- Vertical rod that carries a microbalance's pan and, on demand, a 20 g test ring. Samples can also hang from its lower end.
- Datum: z above the bench, on the pan's axis.
- Pan: socket 5 mm, ending at z = 97 in a drill point that rises 31° from the horizontal. The pan lifts off by hand and must return to the same centre.
- Guide: bore 5.1 mm from z = 34 to 36, in a block that moves with the load.
- A loose collar, bore 5 mm and 6 mm high, is held up against z = 34. The ring's seat, bore 5 mm, stands at z = 54. A spring, 6.8 mm across, stands on the block at z = 36 and pushes the rod up with 4 N, or 4.8 N when the pan is pressed and the rod sinks 2 mm.
- The base's floor plug reaches up to z = 14.3.
- A strong magnet stands 71 mm away and must not pull on it.
- 3,000 a year.

A magnet nearby rules out ordinary steel, and fingers near the pan call for something that doesn't rust. Stainless 303 is both hardly magnetic and easy to turn.

The shank is ground to 4.96 mm: 0.14 mm of play in the guide, 0.04 mm in collar and seat. The top ends at z = 97.9 in a cone with a 2 mm tip. The tip's edge meets the socket's drill point there, so the pan centres itself each time.

Two grooves, 3.2 mm at the bottom, take E-clips. One holds the collar up at z = 28, the other carries the seat at z = 54 and takes the spring's push. The lower clip can be fitted from the side once the spring is in, and even 4.8 N is only 0.6 MPa on the 8 mm² left in a groove.

A 2 mm eye at z = 23.5 takes the hook of a hung sample. The rod ends at z = 20, so it stays clear of the plug when it sinks.

The part in FreeCAD (millimetres):

```python
"""Stem."""

import FreeCAD as App
import Part
from FreeCAD import Vector

SOCKET_Z = 97
NOSE_Z0 = 34
STEM_D = 4.96
STEM_Z = 20
EYE_D = 2
EYE_Z = 23.5
STEM_COLLAR_H = 6
CLIP_Z = NOSE_Z0 - STEM_COLLAR_H
STEM_TOP_Z, STEM_TIP_D = SOCKET_Z + 0.9, 2
CLIP_GROOVE_D, CLIP_T, GROOVE_W = 3.2, 0.6, 0.65  # E-clip DIN 6799 3.2
SEAT_Z0 = 54
STEM_GROOVES = (CLIP_Z - CLIP_T, SEAT_Z0 - GROOVE_W)  # one clip carries the collar, the other the weight's seat


def tube(outer, inner, height):
    return Part.makeCylinder(outer / 2, height).cut(Part.makeCylinder(inner / 2, height))


r = STEM_D / 2
profile = [(0, STEM_Z), (r - 0.5, STEM_Z), (r, STEM_Z + 0.5), (r, STEM_TOP_Z - 2), (STEM_TIP_D / 2, STEM_TOP_Z), (0, STEM_TOP_Z)]
points = [Vector(x, 0, z) for x, z in profile]
stem = Part.Face(Part.makePolygon(points + points[:1])).revolve(Vector(0, 0, 0), Vector(0, 0, 1), 360)
for z in STEM_GROOVES:
    stem = stem.cut(tube(2 * STEM_D, CLIP_GROOVE_D, GROOVE_W).translated(Vector(0, 0, z)))

eye = Part.Face(Part.Wire(Part.Circle(Vector(0, 0, EYE_Z), Vector(1, 0, 0), EYE_D / 2).toShape()))
for x in (STEM_D, -STEM_D):
    stem = stem.cut(eye.extrude(Vector(x, 0, 0)))  # eye for weighing under the floor

result = stem
Part.show(result)
```
